- The moving front wall of a round 2.7 kg floor robot, which runs into furniture at 0.29 m/s.
- Datum: the floor under the body's centre, front toward −y. Angles are from straight ahead about (0, −3).
- It hangs on two posts, 4.8 mm across, at (±69, −125), between a shoulder at z 26 and a screw's flange at z 28.5.
- Behind it, the chassis has a rim at z 26, radius 146 to 148.6, and two rear wings, whose front edges run outward from (±132, −13) and slant 27.5° to the rear.
- It gives 3 mm rearward, then meets fixed stops at ±18° and ±21°, z 21 to 26. Side knocks must also move it back, and it must recentre.
- Sprung arms push it forward at (±69, −142), z 38 to 41, with 0.6 N each.
- It carries a sensor board at z 47, screwed at ±16° and ±58.5°, radius 149.3, looking out between z 50 and 59. A polycarbonate pane is glued in there, with a flange behind the wall from z 48.5 to 60.5.
- Below, a strip is screwed on at z 20.5, radius 154.3, at ±8°, ±33.5°, ±56.5° and ±78.3°.
- Floor sensors at 0° and ±71.4°, radius 143 to 145, need shade from above, where daylight falls through the gap between chassis and wall.
- Room: radius 175, z 72.
- 60,000 a year.

A knock carries ½ × 2.7 × 0.29² = 0.11 J, so the wall should be tough and light. It is moulded in ABS, 2.7 mm thick at the foot and about 1.5 mm at the top, as both faces lean by 0.7° for the mould.

The two posts do all the guiding. Each tab has a vee-shaped slot. The springs seat the posts in the points of the vees, which centres the bumper. A push from the side slides it along a 45° flank, up to 1.8 mm sideways, and so moves it back as well. The tabs are 2.2 mm thick in a 2.5 mm gap, so they slide freely. Shoes near both ends rest on the chassis rim and stop the wall sagging.

Four ribbed posts carry the board, and eight bosses take the strip. A slot 270 mm wide and 9 mm high leaves the sensors their view. Three thin shelves reach inward to radius 150, over most of the gap beside the floor sensors, and so shade them.

CAD program (CadQuery, mm):

```python
"""Bumper."""

import math
import cadquery as cq

DRAFT = 0.6  # on the moulded walls
SMALL_PILOT = 1.7
STRIP_PILOT = 1.6
BOSS_D = 4.8  # boss for a small screw
NOSE = (0, -3)  # centre of the front half and the bumper
WING_SLANT = 27.5  # front edge of each rear wing
CLIFFS = [(0, 142.8), (71.4, 144.8), (-71.4, 144.8)]  # angle from the front, radius
BUMPER_R, BUMPER_IN, BUMPER_Z, BUMPER_TRAVEL, BUMPER_END = 158, 155.3, (20.5, 70), 3, (158, -7)
STRIP_SCREW_R = 154.3
STRIP_ANGLES = (8, 33.5, 56.5, 78.3)
TAB_AT = (69, -125)
TAB_Z = (26.1, 28.3)
BUMPER_SWAY = 1.8
SHADE_R, SHADE_ARC, SHADE_Z = 150, 5.8, (30.2, 31.6)
WINDOW_X, WINDOW_Z = 135, (50, 59)
SENSOR_Z = 47
SENSOR_POSTS = (16, 58.5)
SENSOR_POST_R = 149.3


def on_nose(radius, angle):
    """A point of the front half, at an angle from straight ahead toward +x."""
    a = math.radians(angle)
    return NOSE[0] + radius * math.sin(a), NOSE[1] - radius * math.cos(a)


def swung(body, angle):
    """Turns a body about the centre of the nose."""
    return body.rotate((*NOSE, 0), (*NOSE, 1), angle)


def bar(inner, outer, w, z0, z1, angle, draft=0):
    """A radial bar of the front half; it narrows toward z1 by the draft."""
    body = (
        cq.Workplane("XY", origin=(NOSE[0], NOSE[1] - (inner + outer) / 2, z0))
        .rect(w, outer - inner)
        .extrude(z1 - z0, taper=draft)
    )
    return swung(body, angle)


def post(d, root, tip, at, draft=DRAFT):
    """A drafted boss, d across at its tip."""
    height = abs(tip - root)
    root_r = d / 2 + height * math.tan(math.radians(draft))
    cone = cq.Solid.makeCone(root_r, d / 2, height, cq.Vector(*at, root), cq.Vector(0, 0, tip - root))
    return cq.Workplane(obj=cone)


def bumper_wall(z):
    """Inner and outer radius at a height."""
    lean = (z - BUMPER_Z[0]) * math.tan(math.radians(0.7))
    return BUMPER_IN + lean, BUMPER_R - lean


def bumper_tab():
    """The slotted tab."""
    x, y = TAB_AT
    thickness = TAB_Z[1] - TAB_Z[0]
    rim = cq.Workplane("XY", origin=(*NOSE, TAB_Z[0])).circle(BUMPER_R - 1).extrude(thickness)
    return (
        cq.Workplane("XY", origin=(x, -155, TAB_Z[0]))
        .box(14, y + 5.2 + 155, thickness, centered=(True, False, False))
        .edges("|Z and >Y")
        .fillet(6)
        .intersect(rim)
    )


def bumper_slot():
    """A vee: it centres the bumper at rest, and turns a knock on the flank into a stroke to the rear."""
    end = -BUMPER_TRAVEL - 0.4
    return (
        cq.Workplane("XY", origin=(*TAB_AT, 0))
        .polyline([
            (-0.1, 0), (-BUMPER_SWAY, -BUMPER_SWAY), (-BUMPER_SWAY, end),
            (BUMPER_SWAY, end), (BUMPER_SWAY, -BUMPER_SWAY), (0.1, 0),
        ])
        .close()
        .offset2D(BOSS_D / 2 + 0.1)
        .extrude(TAB_Z[1] + 1)
    )


def bumper_shade(angle):
    """It keeps daylight and dirt out of the gap beside a cliff sensor."""
    body = (
        cq.Workplane("XZ", origin=(*NOSE, 0))
        .moveTo(SHADE_R, SHADE_Z[0])
        .rect(BUMPER_R - 1.2 - SHADE_R, SHADE_Z[1] - SHADE_Z[0], centered=False)
        .revolve(2 * SHADE_ARC, (0, 0), (0, 1))
    )
    return swung(body, 270 + angle - SHADE_ARC)


low, high = BUMPER_Z
inner, outer = bumper_wall(high)
bumper = (
    cq.Workplane("XZ", origin=(*NOSE, 0))
    .polyline([(BUMPER_IN, low), (BUMPER_R, low), (outer, high), (inner, high)])
    .close()
    .revolve(200, (0, 0), (0, 1))
    .faces(">Z")
    .edges(cq.selectors.RadiusNthSelector(-1))
    .fillet(1.2)
)
bumper = swung(bumper, 170)

# Drafted ends, along the wings' slanted front edges
slant, draft = math.radians(WING_SLANT), math.radians(DRAFT)
end_plane = cq.Plane(
    origin=(*BUMPER_END, low),
    xDir=(math.cos(slant), math.sin(slant), 0),
    normal=(-math.sin(slant) * math.cos(draft), math.cos(slant) * math.cos(draft), math.sin(draft)),
)
behind = cq.Workplane(end_plane).rect(60, 200).extrude(60)
bumper = bumper.cut(behind).cut(behind.mirror("YZ"))

# Tabs, shoes, posts and bosses
inside = [post(4.2, low, low + 6.2, on_nose(STRIP_SCREW_R, angle)) for angle in STRIP_ANGLES]
inside += [bumper_tab(), bar(144, BUMPER_R - 1, 6, *TAB_Z, 84)]
for angle in SENSOR_POSTS:
    inside += [
        post(BOSS_D, TAB_Z[1], SENSOR_Z, on_nose(SENSOR_POST_R, angle)),
        bar(SENSOR_POST_R, BUMPER_R - 1, 2, TAB_Z[1], SENSOR_Z - 1, angle, DRAFT),
    ]
for body in inside:
    bumper = bumper.union(body).union(body.mirror("YZ"))
for angle, _ in CLIFFS:
    bumper = bumper.union(bumper_shade(angle))

# Slots and pilot holes
holes = [bumper_slot()]
holes += [post(STRIP_PILOT - 0.1, low + 7, low, on_nose(STRIP_SCREW_R, angle), 0.7) for angle in STRIP_ANGLES]
holes += [post(SMALL_PILOT + 0.05, SENSOR_Z - 7, SENSOR_Z, on_nose(SENSOR_POST_R, angle), -0.7) for angle in SENSOR_POSTS]
for hole in holes:
    bumper = bumper.cut(hole).cut(hole.mirror("YZ"))

# Window
window = cq.Workplane("XY", origin=(0, -170, WINDOW_Z[0])).box(
    2 * WINDOW_X, 110, WINDOW_Z[1] - WINDOW_Z[0], centered=(True, False, False)
)
bumper = bumper.cut(window)

result = bumper
```
